So that a toy guitar's strap can never be a fixed loop round a child's neck, each end is joined to the body by a ring that pulls off below 25 N and snaps on again by hand. It is sewn into webbing 15 mm wide and 1 mm thick, and grips a fixed eye: 4 mm thick, 8 mm across, with a 3.6 mm hole whose edges are rounded by 0.3 mm. The body's wall lies 2.2 mm from the hole's centre, parallel to the strap. In wear each ring carries 2 to 3 N, and one ring alone must hold the toy's 4.1 N. Pulls come from any direction, and friction may vary from 0.2 to 0.35. 200,000 a year.

The ring has to be a spring and a fastener at once, so I mould it in acetal, flat and 2 mm thick, with a straight pull. It is a triangle 21 mm wide. The wide end has a closed slot of 16.4 × 1.6 mm for the webbing; the apex is two sprung jaws that straddle the eye.

Their barbs stand 2.3 mm apart, so each hooks 0.85 mm into the hole. Opening a jaw about 11 mm long and 2.6 mm thick that far strains it by about 3%, which acetal recovers from. The barbs' backs slope by 35°, well past the friction angle of 19°, so a pull cams them out even if only one is holding. The lead-in is a shallow 25° for snapping on.

The jaws' noses reach past the hole's far edge, so a slanted pull can't tip one into it. I estimate release at 12 to 13 N along the strap, but up to 26 N square to the eye at the highest friction, just over the limit. The barbs must be trimmed on samples.

CAD program (FreeCAD, mm):

```python
"""Strap ring. A triangle with a closed slot for the webbing; its apex is two sprung jaws, whose barbs meet in the eye at the origin."""

import math
import FreeCAD as App
import Part
from FreeCAD import Vector

EYE_T = 4
RING_L, RING_W, RING_T, RING_BAR, RING_SLOT, RING_GAP = 18, 21, 2, 2, 1.6, 2.3
JAW_X, JAW_ROOT, JAW_W = -2.2, 5.5, 3  # the jaws' noses span the eye's hole, so that a slanted pull can't tip one into it
BARB_X, BARB_BACK = 1.1, 35  # the barbs' backs slope past their friction angle, so that a ring can't hang on one of them
BARB_TIP, JAW_LEAD = 0.75, 25  # the lead-in is shallow, since the push that snaps a ring on also draws its jaws shut
STRAP_W = 15


def tan(degrees):
    return math.tan(math.radians(degrees))


def outline(corners):
    points = [Vector(x, y, 0) for x, y, _ in corners]
    arcs = []
    for i, (_, _, r) in enumerate(corners):
        corner = points[i]
        before = (points[i - 1] - corner).normalize()
        after = (points[(i + 1) % len(points)] - corner).normalize()
        half = before.getAngle(after) / 2
        inward = (before + after).normalize()
        reach = r / math.tan(half)
        arcs.append((corner + before * reach, corner + inward * (r / math.sin(half) - r), corner + after * reach))
    edges = []
    for arc, following in zip(arcs, arcs[1:] + arcs[:1]):
        edges.append(Part.Arc(*arc).toShape())
        edges.append(Part.LineSegment(arc[2], following[0]).toShape())
    return Part.Face(Part.Wire(edges))


end, root = RING_L + RING_BAR / 2, RING_L - RING_BAR / 2 - RING_SLOT - JAW_W
barb, mouth = EYE_T / 2 + 0.6, RING_GAP / 2 + (BARB_TIP - JAW_X) * tan(JAW_LEAD)
jaw = [(end, RING_W / 2, 2), (root + JAW_W, RING_W / 2, 2), (root, JAW_ROOT + JAW_W, 4), (JAW_X, barb + 1.3, 0.8), (JAW_X, mouth, 0.8), (BARB_TIP, RING_GAP / 2, 0.6),
       (BARB_X, RING_GAP / 2, 0.3), (BARB_X + (barb - RING_GAP / 2) * tan(BARB_BACK), barb, 0.5), (root, JAW_ROOT, 0.8)]

slot_l = STRAP_W + 1.4
slot = Part.makeBox(RING_SLOT, slot_l, 2 * RING_T, Vector(RING_L - RING_BAR / 2 - RING_SLOT, -slot_l / 2, -RING_T))
slot = slot.makeFillet(0.7, [e for e in slot.Edges if e.BoundBox.ZLength > RING_T])

ring = outline([*jaw, *[(x, -y, r) for x, y, r in reversed(jaw)]])
ring = ring.translated(Vector(0, 0, -RING_T / 2)).extrude(Vector(0, 0, RING_T))
ring = ring.cut(slot)
ring = ring.makeFillet(0.25, [e for e in ring.Edges if e.BoundBox.ZLength < RING_T / 2])

result = ring
Part.show(result)
```
